A drilling rig steers by bending at a hinge between two frames. Each hinge pin pulls and pushes on an upright bulkhead, which would bulge if nothing stood behind it. This piece lies level behind the bulkhead and leads the force to the frame's rails.

Requirements, measured from the bulkhead's rear face and the frame's centre line:
- Rail inner faces at ±420 mm. Welds run up the corners between rails and bulkhead.
- Force: 420 kN, fore and aft, entering through lugs that spread over ±240 mm.
- A gearbox stands 320 mm behind the bulkhead, within ±280 mm of centre. Beside it the space along the rails is free.
- Four serve the hinge. A fifth joins a box section to the same pair of rails in the frame's nose.
- 300 a year.

A plate on edge to the force is far stiffer than a thicker bulkhead, so this is a flat girder of 38.1 mm S355, plasma-cut and welded along the bulkhead and both rails.

It is 220 mm deep in the middle, which leaves 100 mm to the gearbox. If its ends were free to turn, the moment would be 210 kN × (420 − 120) mm = 63 kNm. Over 38.1 × 220²/6 = 307,000 mm³ that is 205 MPa, under a yield of about 345.

At the rails the depth grows to 340 mm in two horns. They lengthen the weld and let the force run into the rail gradually. Each horn narrows to 25 mm at its tip, and a 100 mm radius eases the inside corner. The two corners at the bulkhead are cut off by 15 mm to clear the upright welds.

CAD program (CadQuery, mm):

```python
"""Hinge girder."""

import cadquery as cq

T38 = 38.1
SNIPE = 15  # a corner cut off to clear a weld


def mirrored(half):
    """A whole outline from its right half."""
    return [*half, *[(-x, y) for x, y in reversed(half)]]


RAIL_X = 420
GIRDER_DEPTH = 220
GIRDER_HORN = 340


def make_hinge_girder():
    """It lies flat behind a bulkhead from rail to rail, and takes a hinge pin's 420 kN to them edgewise; its horns run out along the rails."""
    root_x = RAIL_X - 125
    half = [(RAIL_X - SNIPE, 0), (RAIL_X, SNIPE), (RAIL_X, GIRDER_HORN), (RAIL_X - 25, GIRDER_HORN), (root_x, GIRDER_DEPTH)]
    return (
        cq.Workplane("XY")
        .polyline(mirrored(half))
        .close()
        .extrude(T38 / 2, both=True)
        # the upright edges where the horns meet the web
        .edges(cq.selectors.BoxSelector((-root_x - 1, GIRDER_DEPTH - 1, -1), (root_x + 1, GIRDER_DEPTH + 1, 1)))
        .fillet(100)
    )


result = make_hinge_girder()
```
